On the back of a gas range sit the 230 V parts for ignition. They need a cover that keeps out fingers and drips, and that only a tool removes.

Datum: the back panel's outer face, at the middle of the group; left and right as seen from the front. The spark generator reaches from 16 mm left to 126 mm right, 20 mm up and down, and stands out 22 mm. The terminal block is centred 70 mm left, 40 mm high and 18 mm deep. An earth stud is 110 mm left and 20 mm up. M4 studs for the cover stand 80 mm either side, 48 mm above and below.

The mains cord enters from below through an M16 gland, 110 mm left. Air slots begin 62 mm up and must stay open. The worktop above overhangs by 30.8 mm, and nothing may stick out past it. 1,000 a year.

The overhang leaves 30.8 mm and the generator takes 22 mm, so I make the cover 28 mm deep. It is a box folded from 0.8 mm stainless 430, 280 mm wide and 72 mm high, closed at the ends as well as above and below, but for slits under 2 mm at the corners. Folding needs no tool of its own.

Brims of 20 mm run along the top and bottom edges and lie flat on the panel. They carry four 6 mm holes for the studs, so the nuts are outside the box and easy to reach. The upper brim ends 56 mm up, below the air slots. The end walls stop 0.3 mm short of the panel, which lets the brims pull down tight.

The gland's 16.4 mm hole is in the lower wall, in the middle of its depth, so water running down the cord drips away from the entry. Inside there is just room there for the gland's lock nut.

CAD program (FreeCAD, mm):

```python
"""Mains cover. The origin is the brief's datum; x points right as seen from the front, y down, and z out from the panel."""

import FreeCAD as App
import Part
from FreeCAD import Vector

T = 0.8
FLOAT = 6
COVER = (280, 72, 28)
COVER_BRIM = 20
COVER_X = -255
GLAND_X = -365
COVER_STUDS = [(x, y) for x in (-80, 80) for y in (-48, 48)]

x, y, h, relief = COVER[0] / 2, COVER[1] / 2, COVER[2], 2.5 * T


def bend(start, centre, end):
    """Quarter arc from start to end."""
    middle = (start + end) * 0.5 - centre
    middle.normalize()
    middle = centre + middle * (start - centre).Length
    return Part.Arc(start, middle, end).toShape()


def line(start, end):
    return Part.LineSegment(start, end).toShape()


def mirrored_face(edges, normal):
    """Face bounded by the edges and their mirror image about the origin."""
    mirrored = [edge.mirror(Vector(0, 0, 0), normal) for edge in reversed(edges)]
    return Part.Face(Part.Wire(edges + mirrored))


# Outer face, upper and lower walls, and brims
p = [
    Vector(0, 0, h),
    Vector(0, y - 2 * T, h),
    Vector(0, y, h - 2 * T),
    Vector(0, y, 2 * T),
    Vector(0, y + T, T),
    Vector(0, y + COVER_BRIM, T),
    Vector(0, y + COVER_BRIM, 0),
    Vector(0, y + T, 0),
    Vector(0, y - T, 2 * T),
    Vector(0, y - T, h - 2 * T),
    Vector(0, y - 2 * T, h - T),
    Vector(0, 0, h - T),
]
top_centre = Vector(0, y - 2 * T, h - 2 * T)
brim_centre = Vector(0, y + T, 2 * T)
section = mirrored_face(
    [
        line(p[0], p[1]),
        bend(p[1], top_centre, p[2]),
        line(p[2], p[3]),
        bend(p[3], brim_centre, p[4]),
        line(p[4], p[5]),
        line(p[5], p[6]),
        line(p[6], p[7]),
        bend(p[7], brim_centre, p[8]),
        line(p[8], p[9]),
        bend(p[9], top_centre, p[10]),
        line(p[10], p[11]),
    ],
    Vector(0, 1, 0),
)
section.translate(Vector(relief - x, 0, 0))
cover = section.extrude(Vector(2 * (x - relief), 0, 0))

# Outer face and end walls
p = [
    Vector(0, 0, h),
    Vector(x - 2 * T, 0, h),
    Vector(x, 0, h - 2 * T),
    Vector(x, 0, 0.3),
    Vector(x - T, 0, 0.3),
    Vector(x - T, 0, h - 2 * T),
    Vector(x - 2 * T, 0, h - T),
    Vector(0, 0, h - T),
]
top_centre = Vector(x - 2 * T, 0, h - 2 * T)
section = mirrored_face(
    [
        line(p[0], p[1]),
        bend(p[1], top_centre, p[2]),
        line(p[2], p[3]),
        line(p[3], p[4]),
        line(p[4], p[5]),
        bend(p[5], top_centre, p[6]),
        line(p[6], p[7]),
    ],
    Vector(1, 0, 0),
)
section.translate(Vector(0, relief - y, 0))
ends = section.extrude(Vector(0, 2 * (y - relief), 0))

stud_holes = [
    Part.makeCylinder(FLOAT / 2, T, Vector(stud_x, stud_y, 0))
    for stud_x, stud_y in COVER_STUDS
]
gland_hole = Part.makeCylinder(
    8.2, T, Vector(GLAND_X - COVER_X, y, h / 2), Vector(0, -1, 0)
)

result = cover.fuse(ends).removeSplitter().cut(stud_holes + [gland_hole])
Part.show(result)
```
